Between two flat plates in the middle of a quadcopter lie four arm roots, cut from 5 mm laminate. The key fills the space they leave, keeps the plates apart there and backs the root ends when an arm is knocked inwards. Take the centre as datum, x across and y along, with everything mirrored about both axes. A root's end face runs from (6.4, 25.3) to (10.7, 24.8) mm, and its inner corner, of 3 mm radius, comes within 3.7 mm of the y axis at y = 28.3. Four M3 button heads, 5.7 mm across, hang from the upper plate at (±15.25, ±15.25) and can locate the key. Both plates have an 8 mm hole at the centre. In flight the key carries only the squeeze of the plates. Yearly need: 50,000.

The key and the arms must be equally thick, or the plates would grip one and leave the other loose. I therefore rout it from the same 5 mm phenolic laminate on a carbon-fabric base as the arms.

It is 30.5 mm wide, so its long sides run through the centres of the four screw heads. Each head then sits in an open half-round bite with 0.1 mm of play, and the key needs no screws of its own.

At 56 mm long, it reaches between the roots of each pair with a tongue just over 7 mm wide at the tip. The notches follow the arm's outline at 0.1 mm, close enough to back the root and loose enough to drop together. The corners on the long sides and at the tips of the tongues are rounded to 0.8 mm, the four at the outer ends of the notches are left sharp, and there is an 8 mm hole in the middle, in line with those of the plates.

The part in CadQuery (millimetres):

```python
"""Centre key. The heads of the stack screws locate it, and the four arm roots seat in its notches."""

import cadquery as cq

ARM_T = 5
ROTOR_X, ROTOR_Y = 111.5, 96.5
ARM_ANGLE, ARM_W = 34, 9
ARM_FLARE = (-98, ARM_W / 2)  # x runs outward from the motor's axis
ARM_ROOT = [(-112, 7, 20), (-124, 7, 3), (-129.5, 2, 3), (-122, -ARM_W / 2, 6)]  # corners (x, y, radius)
STACK = 30.5
CENTRE_HOLE_D = 8
KEY_L = 56
KEY_CORNER = 6
KEY_PLAY = 0.1
BUTTON_D = 5.7  # the head of an ISO 7380 M3


# the arm's root, with play all round
notch = (
    cq.Workplane("XY")
    .polyline([ARM_FLARE, *[(x, y) for x, y, _ in ARM_ROOT], (ARM_FLARE[0], -ARM_FLARE[1])])
    .close()
    .offset2D(KEY_PLAY, "intersection")
    .extrude(ARM_T)
)
for x, y, radius in ARM_ROOT:
    notch = notch.edges(cq.selectors.NearestToPointSelector((x, y, ARM_T / 2))).fillet(radius + KEY_PLAY)

notch = notch.rotate((0, 0, 0), (0, 0, 1), ARM_ANGLE).translate((ROTOR_X, ROTOR_Y, 0))
notches = notch.mirror("YZ", union=True).mirror("XZ", union=True)

key = (
    cq.Workplane("XY")
    .box(STACK, KEY_L, ARM_T, centered=(True, True, False))
    .edges("|Z")
    .chamfer(KEY_CORNER)
    .cut(notches)
    .rarray(STACK, STACK, 2, 2)
    .circle(BUTTON_D / 2 + KEY_PLAY)
    .cutThruAll()
    .edges("|Z and (<X or >X or <Y or >Y)")
    .fillet(0.8)
    .faces(">Z")
    .workplane(origin=(0, 0, 0))
    .hole(CENTRE_HOLE_D)
)

result = key
```
